Each wheel of a small field robot hangs below the frame on one of these, with its gearmotor inside. The datum is the axle at the leg's outer face.

- Top: welded under a flat plate, 100 mm above the axle. The plate reaches 49 mm inward, 18 mm outward, and at least 25 mm fore and aft. Two M5 heads sit under it, 16 mm inward and 10 mm fore and aft of the axle. A third sits 10 mm outward, 10 mm aft of a rear axle or 25 mm ahead of a front one.
- Gearmotor: 37 mm across, 58 mm long, its axis 7 mm above the axle. The boss is 12 mm across and centred on the axle. M3 threads lie on a 31 mm circle round the motor's axis, at 0, 60, 120 and 180 degrees.
- A bearing housing bears on the outer face, down to 15 mm below the axle.
- The soil is 65 mm below the axle; keep 40 mm clear.
- Worst load: 62 N up and 50 N sideways at the tyre, 40 mm outside the datum.
- The motor's cable needs shelter.
- Eight a year.

The sideways force decides the section. At 133 mm above the soil, the bending moment is 50 × 133 + 62 × 47 = 9.6 N m. A flat 50 × 3 mm strip would see over 120 MPa, more than 5052 bears once welding has softened it. Folding the sheet into a channel with 24 mm flanges brings that to 11 MPa.

The channel is 50 mm wide, so its 44 mm inside clears the 37 mm gearbox. The cable climbs between the flanges, above the motor. Towards the plate, the flanges widen to 44 mm for a longer weld.

The foot ends 17 mm below the axle. It backs the bearing housing down to its lower edge and leaves 48 mm above the soil.

The part is laser-cut and folded at 4 mm inside radius. The outer motor holes end 0.8 mm from the bends, so the screw holes are drilled after folding. The boss passes a 12.5 mm hole.

The part in build123d (millimetres):

```python
"""Leg. A channel round the motor; its flanges widen to gussets where it is welded under its plate.
The origin is on the axle at the outer face; y points up, z outward."""

from math import cos, radians, sin
from build123d import *

M3_CLEAR = 3.4
THICK, THICK_R = 3, 4  # aluminium sheet and its bend radius
HEAVY, CORNER_R = 5, 3  # aluminium plate; radius at the free corners of all sheet
TYRE_D = 130
AXLE_Z = TYRE_D / 2
SHAFT_DROP = 7
BOSS_D = 12
MOTOR_PCD = 31
LEG_W = 50
LEG_FOOT = 17
LEG_FLANGE = 24
LEG_GUSSET = 44
GUSSET_Y = (68, 95)
RAIL = 20
RAIL_Z = 180
FRAME_BOTTOM = RAIL_Z - RAIL / 2
Y = Vector(0, 1, 0)
Z = Vector(0, 0, 1)
DOWN = (Align.CENTER, Align.CENTER, Align.MAX)
CUT = Mode.SUBTRACT
MOTOR_HOLES = [(MOTOR_PCD / 2 * cos(radians(a)), SHAFT_DROP + MOTOR_PCD / 2 * sin(radians(a))) for a in range(0, 360, 60)]


def holes(places, d, depth):
    with Locations(*places):
        Cylinder(d / 2, depth, align=DOWN, mode=CUT)


def folded(plane, points, t, radius):
    """The section of a bent sheet: one face follows the points, and the metal lies to their left."""
    face = [Vector(p) for p in points]
    left = [Z.cross(b - a).normalized() for a, b in zip(face, face[1:])]
    back = [p + (a + b) * (t / (1 + a.dot(b))) for p, a, b in zip(face, left[:1] + left, left + left[-1:])]
    with BuildSketch(plane) as section:
        Polygon(*face, *back[::-1], align=None)
        for p, q, a, b in zip(face[1:], back[1:], left, left[1:]):
            outer, inner = (p, q) if a.cross(b).Z > 0 else (q, p)
            fillet(section.vertices().sort_by_distance(outer)[0], radius + t)
            fillet(section.vertices().sort_by_distance(inner)[0], radius)
    return section.sketch


top, half = FRAME_BOTTOM - HEAVY - AXLE_Z, LEG_W / 2
with BuildPart() as leg:
    channel = folded(Plane.XZ, [(half, -LEG_GUSSET), (half, 0), (-half, 0), (-half, -LEG_GUSSET)], THICK, THICK_R)
    extrude(channel, top, dir=Y)
    extrude(channel, LEG_FOOT, dir=-Y)
    with BuildSketch(Plane.YZ):
        Polygon((-LEG_FOOT, -LEG_GUSSET), (GUSSET_Y[1], -LEG_GUSSET), (GUSSET_Y[0], -LEG_FLANGE), (-LEG_FOOT, -LEG_FLANGE), align=None)
    extrude(amount=half, both=True, mode=CUT)
    fillet(leg.edges().filter_by(Axis.X).group_by(Axis.Y)[0].group_by(Axis.Z)[0], CORNER_R)
    holes([Pos(p) for p in MOTOR_HOLES[:4]], M3_CLEAR, THICK)
    holes([Pos(0, 0)], BOSS_D + 0.5, THICK)

result = leg.part
```
